Between a micro servo's motor and the rest of its train turns this first reduction gear. Heights in mm from the boss that it rests on.

- Axle: a fixed, ground Ø0.8 pin. The upper boss is at 1.9.
- Driven by an 11-tooth pinion 3.15 away: module 0.15, 20°, shift +0.4, teeth from −0.4 to 0.8, up to 26,000 rpm.
- Drives a 42-tooth wheel 4.05 away: module 0.15, shift −0.4, teeth from 0.9 to 1.5. The tooth force is 1.8 N at stall, and crashes add shocks.
- That wheel reaches over this gear.
- Ø1 screws pass on both sides, 3.15 from the axis.
- The shop hobs nothing under module 0.3 and grinds no bore under 3 mm.
- 100,000 a year.

The distances settle the teeth: 42 in all at 3.15 makes a wheel of 31, and 54 in all at 4.05 makes a pinion of 12. The wheel is Ø4.83 and clears the screws by 0.23.

A stall puts about 1.8 / (0.6 × 0.15 × 0.3) = 67 MPa on the pinion's teeth. That is already acetal's limit, before any crash. As we can't hob teeth this fine, wheel and pinion are moulded together from steel powder and hardened. The bore is cored, then broached while soft to 0.815, for 0.015 of play.

Twelve teeth need a shift of about 0.3 to avoid undercut; 0.4 gives that and leaves 0.36 of wall round the bore.

The wheel is 0.6 thick, so it lies 0.3 under the next one, and 0.1 when it floats up. Overall length is 1.7, with 0.2 of end play. On top, a hub 0.1 high keeps the teeth off the boss.

The model, in build123d:

```python
"""Gear 1."""

from math import acos, cos, pi, radians, sin, tan
from build123d import *

LEAD_IN = 0.3
FINE_LEAD_IN = 0.2
PRESSURE_ANGLE, BACKLASH, SHIFT = 20, 0.01, 0.4
WHEEL_1 = (0.15, 31, -SHIFT)
PINION_1 = (0.15, 12, SHIFT)
WHEEL_T = 0.6
THRUST_H = 0.1
LEVEL_STEP = 0.9
END_PLAY = 0.1
RUN_PLAY = 0.015
PIN_D = 0.8
GEAR_BORE = PIN_D + RUN_PLAY


def tip_d(gear):
    module, teeth, shift = gear
    return module * (teeth + 2 + 2 * shift)


def root_d(gear):
    return tip_d(gear) - 4.5 * gear[0]


GEAR_L = 2 * LEVEL_STEP - END_PLAY
UP = (Align.CENTER, Align.CENTER, Align.MIN)


def level(z):
    return Plane.XY.offset(z)


def lead_in(d, way=1, size=LEAD_IN):
    """The cone that chamfers the mouth of a hole; way is 1 where the hole runs up from its mouth, -1 where down."""
    return Solid.make_cone(d / 2 + size, d / 2 - size, 2 * size, Plane((0, 0, 0), z_dir=(0, 0, way)))


def polar(radius, angle):
    return radius * cos(angle), radius * sin(angle)


def gear_outline(gear):
    """Involute teeth with round roots; the first tooth points along x."""
    module, teeth, shift = gear
    alpha = radians(PRESSURE_ANGLE)
    pitch_r, tip_r = module * teeth / 2, tip_d(gear) / 2
    base_r, root_r = pitch_r * cos(alpha), root_d(gear) / 2
    foot_r = max(base_r, root_r + 0.25 * module)
    thickness = module * (pi / 2 + 2 * shift * tan(alpha)) - BACKLASH

    def half_angle(r):
        roll = acos(base_r / r)
        return thickness / (2 * pitch_r) + tan(alpha) - alpha - tan(roll) + roll

    radii, step = (foot_r, (foot_r + tip_r) / 2, tip_r), 2 * pi / teeth
    rising = [polar(r, -half_angle(r)) for r in radii]
    falling = [polar(r, half_angle(r)) for r in reversed(radii)]
    with BuildLine() as tooth:
        ThreePointArc(*rising)
        ThreePointArc(rising[-1], (tip_r, 0), falling[0])
        ThreePointArc(*falling)
        ThreePointArc(falling[-1], polar(root_r, step / 2), polar(foot_r, step - half_angle(foot_r)))
    with BuildSketch() as outline:
        make_face([place * edge for place in PolarLocations(0, teeth).local_locations for edge in tooth.edges()])
    return outline.sketch


stock = 0.0
wheel = WHEEL_1
thickness = WHEEL_T
pinion = PINION_1
length = GEAR_L
bore = GEAR_BORE
stock = stock
axle_way = 1

with BuildPart() as gear:
    with BuildSketch():
        add(gear_outline(wheel))
    extrude(amount=thickness)
    with BuildSketch(level(thickness)):
        add(gear_outline(pinion), rotation=0 if pinion[1] % 2 else 180 / pinion[1])
    extrude(amount=length - thickness - THRUST_H)
    Cylinder((root_d(pinion) - RUN_PLAY) / 2, length, align=UP)
    Hole((bore - stock) / 2)
    with Locations((0, 0, 0 if axle_way > 0 else length)):
        add(lead_in(bore, axle_way, FINE_LEAD_IN), mode=Mode.SUBTRACT)

result = gear.part
```
